This closes the left half of a robot's base from above and has to lift off alone, sideways, while the screen stays in place. Datum is the middle of the base, whose hood is 770 mm long and 572 mm wide with 80 mm corners. A glass pane 8 mm thick stands lengthwise with its middle plane 26.6 mm right of the datum, ending 365 mm ahead. A post 72 mm wide stands on the centreline from 323 to 379 mm behind. Behind the post the hood's rim rises flush between the two covers, 38 mm to either side of the centreline. Foam underneath will seal gaps of up to 3 mm, and the neighbouring cover meets this one in the glass's plane. Floating M3 nuts wait inside the hood's rim: 266.5 mm left at 280 mm ahead and 240 mm behind, and 130 mm left at 365.5 mm ahead and behind. People sit on the corner, 700 N, and spill drinks; no screw head may stick up. 200 a year.

The outline follows from lifting off sideways: no edge may reach round the glass or the post. The inner edge runs 2.5 mm left of the glass and steps out 2.5 mm round the post. Only ahead of the glass does a short tongue reach to the seam, 0.5 mm from the glass's middle plane. Lifted clear of the rim and moved left, the cover meets nothing.

It is laser cut from 3.04 mm 5052-H32, drilled, countersunk and powder coated. The gauge suits the flush screws: a sink 6.8 mm wide for an M3 head is 1.7 mm deep, and would cut right through 1.5 mm sheet. In aluminium the cover weighs about 1.9 kg, against 5.5 kg in steel, so one person lifts it easily.

Weight on a corner reaches the hood's rim through the sheet, which has to bend. Take 700 N spread over 200 mm, its middle 100 mm in from flank and end: a strip 200 mm wide across the corner spans 283 mm from rim to rim. The moment is 700 × (283/4 − 200/8) = 32 000 N mm, the section modulus 200 × 3.04²/6 = 308 mm³, and the stress 104 MPa, against a yield of at least 160 MPa. The corner sags by about 8 mm and springs back. Four screws hold the cover, two along the flank and one at each end.

The part in CadQuery (millimetres):

```python
"""Left top cover."""

import cadquery as cq

T_COVER = 1.52
T_POST = 1.9
T_FRAME = 3.04
CLEAR = {3: 3.4, 4: 4.5, 6: 6.6, 8: 9}  # ISO 273, medium
BASE_W, BASE_L, CORNER_R = 572, 770, 80
SIDE, END = BASE_W / 2, BASE_L / 2
SIDE_IN = SIDE - T_COVER
END_IN = END - T_COVER
SPLIT = 0.5  # half of the seam ahead of the glass, where the two top covers meet
TAB_HOLE = 18
HOOD_TAB_X, HOOD_TAB_YS, SINK_D = 130, (-240, 280), 6.8  # the top covers' screws, ISO 10642 M3, lie flush
POST_W = 72
POST_D = 56
POST_REAR = -379
POST_FRONT = POST_REAR + POST_D
TOP_PLAY = 2.5
GLASS_T = 8
GLASS_FRONT = 365
FOAM_SQUEEZED = 3.5
JAW = GLASS_T + 2 * FOAM_SQUEEZED
JAW_X1 = POST_W / 2 - T_POST
GLASS_X = JAW_X1 - JAW / 2


def pair(pitch, at=(0, 0), along="y"):
    return [(at[0] + s * pitch / 2 * (along == "x"), at[1] + s * pitch / 2 * (along == "y")) for s in (1, -1)]


LID_SCREWS = [*[(SIDE_IN - TAB_HOLE, y) for y in HOOD_TAB_YS], *pair(2 * (END_IN - TAB_HOLE), (HOOD_TAB_X, 0))]  # of the right top cover
s = -1

post, face, seam = s * (POST_W / 2 + TOP_PLAY), GLASS_X + s * (GLASS_T / 2 + TOP_PLAY), GLASS_X + s * SPLIT
step, tip = POST_FRONT + TOP_PLAY, GLASS_FRONT + TOP_PLAY

top = (
    cq.Workplane("XY")
    .polyline([(post, -END), (s * SIDE, -END), (s * SIDE, END), (seam, END), (seam, tip), (face, tip), (face, step), (post, step)])
    .close()
    .extrude(T_FRAME)
    .edges("|Z").edges("<X").fillet(CORNER_R)
)
for x, y, r in [(seam, tip, 1), (face, tip, 2), (face, step, 1), (post, step, 2)]:
    top = top.edges(cq.selectors.NearestToPointSelector((x, y, T_FRAME / 2))).fillet(r)

top = (
    top.faces(">Z").workplane(origin=(0, 0, 0))
    .pushPoints([(s * x, y) for x, y in LID_SCREWS])
    .cskHole(CLEAR[3], SINK_D, 90)
)

result = top
```
